A bench robot's column is steadied from behind by a brace, a 30 x 60 mm slotted profile that leans 30 degrees from upright toward the column, and this part ties the brace's foot to the base plate. Measured from the line where the brace's 60 mm wide back meets the plate, two M6 threads lie in the plate 12.5 mm behind it and 30 mm apart, and the plate ends at 20 mm; the brace's back has two slots, also 30 mm apart, which take M6 nuts at any height. With both arms loaded, the brace may pull with up to 740 N along its length, in a dry room, and 150 parts are needed a year.

The two faces to be joined meet at 120 degrees, so a strip with one 60 degree bend lies flat on both. I cut it by laser from 2 mm 5052-H32, which folds without cracking at an inside radius of 2 mm, and anodise it black.

The strip is 52 mm wide, inside the brace's 60. Its foot ends 19.5 mm behind the corner, just short of the plate's edge. The upper leg has its holes about 25 mm up the brace, where a key reaches them freely. All four holes are 6.6 mm, for M6 button screws.

The pull tries to lift the foot between corner and screw heads. Its upright share is 740 x cos 30 = 641 N, about 6.7 mm from the edge of the heads. On a section of 52 x 2 mm that gives 4290 / 34.7 = 124 MPa, against a yield near 190.

CAD program (CadQuery, mm):

```python
"""Brace heel. The line where the brace's back meets the plate lies at y = 130, z = 10; +y points behind it and +z up."""

import math
import cadquery as cq

CLEARANCE = {2: 2.4, 2.5: 2.9, 3: 3.4, 4: 4.5, 5: 5.5, 6: 6.6, 8: 9}
BASE_T = 10
GRID = 30
SLOT_AT = GRID / 2
BRACE_LEAN = 30
BRACE_HEEL = 130
FITTING_W, FITTING_T, FITTING_LEG, FITTING_FOOT, FITTING_HOLE = 52, 2, 34, 19.5, 23

HEEL_BEND = 90 - BRACE_LEAN
HEEL_SETBACK = 2 * FITTING_T * math.tan(math.radians(HEEL_BEND / 2))
COS, SIN = math.cos(math.radians(HEEL_BEND)), math.sin(math.radians(HEEL_BEND))

# x along each leg from the heel line, the metal from z = 0 to FITTING_T
FOOT_PLANE = cq.Plane(origin=(0, BRACE_HEEL, BASE_T), xDir=(0, 1, 0), normal=(0, 0, 1))
BRACE_PLANE = cq.Plane(origin=(0, BRACE_HEEL, BASE_T), xDir=(0, -COS, SIN), normal=(0, SIN, COS))

SLOTS = (-SLOT_AT, SLOT_AT)


def clear(plane, d, points):
    """Clearance holes for screws through a piece that lies on the plane."""
    return cq.Workplane(plane).pushPoints(points).circle(CLEARANCE[d] / 2).extrude(FITTING_T)


# The strip with sharp corners, seen from the side
reach = HEEL_SETBACK + FITTING_LEG
back = BRACE_HEEL + FITTING_FOOT
tip = (BRACE_HEEL - reach * COS, BASE_T + reach * SIN)
inner = (BRACE_HEEL + HEEL_SETBACK / 2, BASE_T + FITTING_T)
fitting = (
    cq.Workplane("YZ")
    .polyline([
        (back, BASE_T),
        (BRACE_HEEL, BASE_T),
        tip,
        (tip[0] + FITTING_T * SIN, tip[1] + FITTING_T * COS),
        inner,
        (back, BASE_T + FITTING_T),
    ])
    .close()
    .extrude(FITTING_W / 2, both=True)
)

# The bend, at an inside radius of FITTING_T
fitting = fitting.edges(cq.selectors.NearestToPointSelector((0, BRACE_HEEL, BASE_T))).fillet(2 * FITTING_T)
fitting = fitting.edges(cq.selectors.NearestToPointSelector((0, *inner))).fillet(FITTING_T)

fitting = fitting.cut(clear(FOOT_PLANE, 6, [(FITTING_FOOT - 7, v) for v in SLOTS]))
fitting = fitting.cut(clear(BRACE_PLANE, 6, [(HEEL_SETBACK + FITTING_HOLE, v) for v in SLOTS]))

result = fitting
```
